The output shaft of a micro servo, with its wheel. Height 0 is the wheel's underside, which rests on a free-running gear.

- Drive: 11-tooth pinion, module 0.22, 25 degrees, shift +0.2, not thinned, centres 4.4, up to 2.7; backlash 0.015.
- Ball bearing: 4 bore, inner ring 4.8 outside, from 3.3 to 5.3; 0.1 of float under it.
- Below: that gear and a bush, both 1.5 bore, down to −3.9. A sensor with a sprung D-hole, flat 0.5 off axis on the side away from the pinion at neutral, sits from −7.9 to −5.7.
- Stop: a plate from 2.7 to 3.2, ring radius 2.4 to 3.4, fills 110 degrees centred on the pinion's side. Travel is 100 degrees each way.
- Horn: 20-tooth 3.7 spline, M2 screw, above a housing that ends at 5.8. Nothing above 10.

Loads: 0.294 N m, 29 N sideways at the tip, 50 N downward. The spline is exposed to splashes. 10,000 yearly.

Splashes reach the spline and 92 N the teeth, so one steel must resist both: stainless 420, hardened to 52 HRC. Spline, wheel, lug and tail are metal injection moulded as one piece. The thread is tapped before hardening, and the fits are ground after it.

The centres give 2 × 4.4 / 0.22 − 11 = 29 teeth. The wheel is 2.6 thick, nearly all the height under the plate. It is cored 2.0 deep from below, leaving a 0.6 web and a 0.5 rim.

The stop lug fills what travel and plate leave: 360 − 110 − 200 = 50 degrees. It points away from the pinion at neutral.

A 4.6 shoulder ends 0.1 below the bearing and can touch only its inner ring. The 3.995 journal slips in, so the bearing comes off with the lid. The tail is 1.49, for 0.01 of play in the bush, and ends in a flat for the sensor. The spline reaches 8.7 and is tapped M2, 4 deep.

The model, in CadQuery:

```python
"""Output gear. Spline, journal, wheel with its stop lug, and the tail that carries the third gear and turns the sensor."""

import math
import cadquery as cq

EDGE_BREAK = 0.1
SPLINE_TEETH, SPLINE_D, SPLINE_ROOT, SPLINE_LAND, SPLINE_TOP, SPLINE_CHAMFER = 20, 3.7, 3.2, 0.08, 25.4, 0.25
HORN_THREAD = 2
HORN_PITCH = 0.4
HORN_MOUTH = 2.4
HORN_TAP_DEPTH, HORN_DRILL_DEPTH = 4, 6.5
# module, pinion, wheel, shift, angle, backlash
STAGES = [(0.12, 12, 44, 0.4, 20, 0.025), (0.12, 12, 50, 0.4, 20, 0.025), (0.16, 14, 41, 0.25, 25, 0.02),
          (0.16, 16, 39, 0.25, 25, 0.015), (0.22, 11, 29, 0.2, 25, 0.015)]
DEDENDUM, ROOT_ROUND = 1.25, 0.3  # in modules
DECK = 12.5
FACES = [0.5, 0.6, 0.8, 1.4, 2.6]  # widths of the five wheels
WHEEL_GAP, END_FLOAT, WASHER_T = 0.2, 0.1, 0.1
WHEEL_Z = [DECK + WASHER_T + sum(FACES[:k]) + k * WHEEL_GAP for k in range(5)]  # their undersides
PINION_TOP = [WHEEL_Z[k + 1] + FACES[k + 1] + (WHEEL_GAP if k == 2 else WASHER_T) for k in range(4)]  # the third carries the output gear
WEBS = [0.5, 0.6, 0.8, 0.6, 0.6]  # what the recess leaves of a wheel; the first three have none
RIM_T = 0.5
OUTPUT_HUB_D = 2.5
BUSH_BORE = 1.5
RUNNING_PLAY = 0.01
TAIL_D = BUSH_BORE - RUNNING_PLAY
BEARING_BORE = 4
BEARING_W = 2
SHOULDER_D = 4.6
JOURNAL_D = BEARING_BORE - 0.005
BUSH_SEAT_L = 1.3
STOP_T = 0.5
LUG_ANGLE, LUG_R, LUG_H = 50, 3.3, 0.55
STOP_Z = PINION_TOP[3]
BEARING_Z = STOP_Z + STOP_T + END_FLOAT
SPLINE_Z = BEARING_Z + BEARING_W + 0.1
POT_H = 2.4
POT_FLAT = 0.5
POT_TOP = DECK - BUSH_SEAT_L - 0.1
TAIL_END, TAIL_STEP = POT_TOP - POT_H + 0.1, POT_TOP + 0.1
LEAD_IN = 0.15
DRILL_POINT = 0.3  # of the drill's diameter


def polar(radius, angle):
    return radius * math.cos(math.radians(angle)), radius * math.sin(math.radians(angle))


def teeth(module, count, shift, angle, thinner=0):
    """An involute spur gear's section, with round roots and a tooth on +x."""
    alpha = math.radians(angle)
    pitch = module * count / 2
    base, root, tip = pitch * math.cos(alpha), pitch - module * (DEDENDUM - shift), pitch + module * (1 + shift)
    foot = root + module * ROOT_ROUND
    thickness = module * (math.pi / 2 + 2 * shift * math.tan(alpha)) - thinner

    def half_angle(radius):
        roll = math.acos(min(1, base / radius))
        return math.degrees(thickness / (2 * pitch) + math.tan(alpha) - alpha - math.tan(roll) + roll)

    middle = (max(foot, base) + tip) / 2
    section = cq.Workplane("XY").moveTo(*polar(foot, -half_angle(foot)))
    for k in range(count):
        turn = 360 * k / count
        section = (
            section
            .threePointArc(polar(middle, turn - half_angle(middle)), polar(tip, turn - half_angle(tip)))
            .lineTo(*polar(tip, turn + half_angle(tip)))
            .threePointArc(polar(middle, turn + half_angle(middle)), polar(foot, turn + half_angle(foot)))
            .threePointArc(polar(root, turn + 180 / count), polar(foot, turn + 360 / count - half_angle(foot)))
        )
    return section.close()


def spline_points():
    pitch, land = 360 / SPLINE_TEETH, math.degrees(SPLINE_LAND / SPLINE_D)
    tooth = [(SPLINE_ROOT, land - pitch / 2), (SPLINE_D, -land), (SPLINE_D, land), (SPLINE_ROOT, pitch / 2 - land)]
    return [polar(d / 2, k * pitch + angle) for k in range(SPLINE_TEETH) for d, angle in tooth]


def half_section(*points):
    """The (radius, z) profile of a round piece, ready to revolve."""
    return cq.Workplane("XZ").polyline(points).close()


def blind_hole(mouth, d, depth):
    """Profile of a countersunk hole from z = 0 downward, with its drill's point."""
    return half_section((0, 0), (mouth / 2, 0), (d / 2, -(mouth - d) / 2), (d / 2, -depth), (0, -depth - DRILL_POINT * d))


# Heights above are from the servo's lowest face; base is the wheel's underside, 16.7 up, where this piece has its zero
base = WHEEL_Z[4]
top, tail = SPLINE_TOP - base, TAIL_END - base
module, _, wheel, shift, angle, backlash = STAGES[4]

rim = SPLINE_D / 2 - SPLINE_CHAMFER + 0.02
spline = (
    cq.Workplane("XY", origin=(0, 0, SPLINE_Z - base))
    .polyline(spline_points()).close()
    .extrude(SPLINE_TOP - SPLINE_Z)
    .cut(half_section((rim, top), (rim + 1, top - 1), (rim + 1, top)).revolve())
)

# Everything below the spline
journal = cq.Workplane("XY").circle(JOURNAL_D / 2).extrude(SPLINE_Z - base).faces(">Z").edges().chamfer(EDGE_BREAK)
shoulder = cq.Workplane("XY").circle(SHOULDER_D / 2).extrude(BEARING_Z - END_FLOAT - base)
# The ring between hub and rim that is cored out of the wheel
recess = (
    cq.Workplane("XY")
    .circle(module * (wheel / 2 - DEDENDUM - shift) - RIM_T)
    .circle(OUTPUT_HUB_D / 2)
    .extrude(FACES[4] - WEBS[4])
)
lug = (
    cq.Workplane("XY", origin=(0, 0, FACES[4]))
    .lineTo(*polar(LUG_R, 90 - LUG_ANGLE / 2))
    .threePointArc(polar(LUG_R, 90), polar(LUG_R, 90 + LUG_ANGLE / 2))
    .close()
    .extrude(LUG_H)
)
gear = (
    spline
    .union(journal)
    .union(shoulder)
    .union(teeth(module, wheel, -shift, angle, backlash).extrude(FACES[4]))
    .cut(recess)
    .union(lug)
    .union(cq.Workplane("XY", origin=(0, 0, tail)).circle(TAIL_D / 2).extrude(-tail))
    .edges(cq.selectors.BoxSelector((-1, -1, -0.01), (1, 1, 0.01), boundingbox=True))
    .fillet(EDGE_BREAK)
)
flat = cq.Workplane("XY", origin=(0, POT_FLAT, tail)).box(TAIL_D, TAIL_D, TAIL_STEP - TAIL_END, centered=(True, False, False))
gear = gear.cut(flat).faces("<Z").edges().chamfer(LEAD_IN)

# Thread for the horn's screw
core_hole = blind_hole(HORN_MOUTH, HORN_THREAD - HORN_PITCH, HORN_DRILL_DEPTH).revolve().translate((0, 0, top))
thread = cq.Workplane("XY", origin=(0, 0, top)).circle(HORN_THREAD / 2).extrude(-HORN_TAP_DEPTH)

result = gear.cut(core_hole).cut(thread)
```
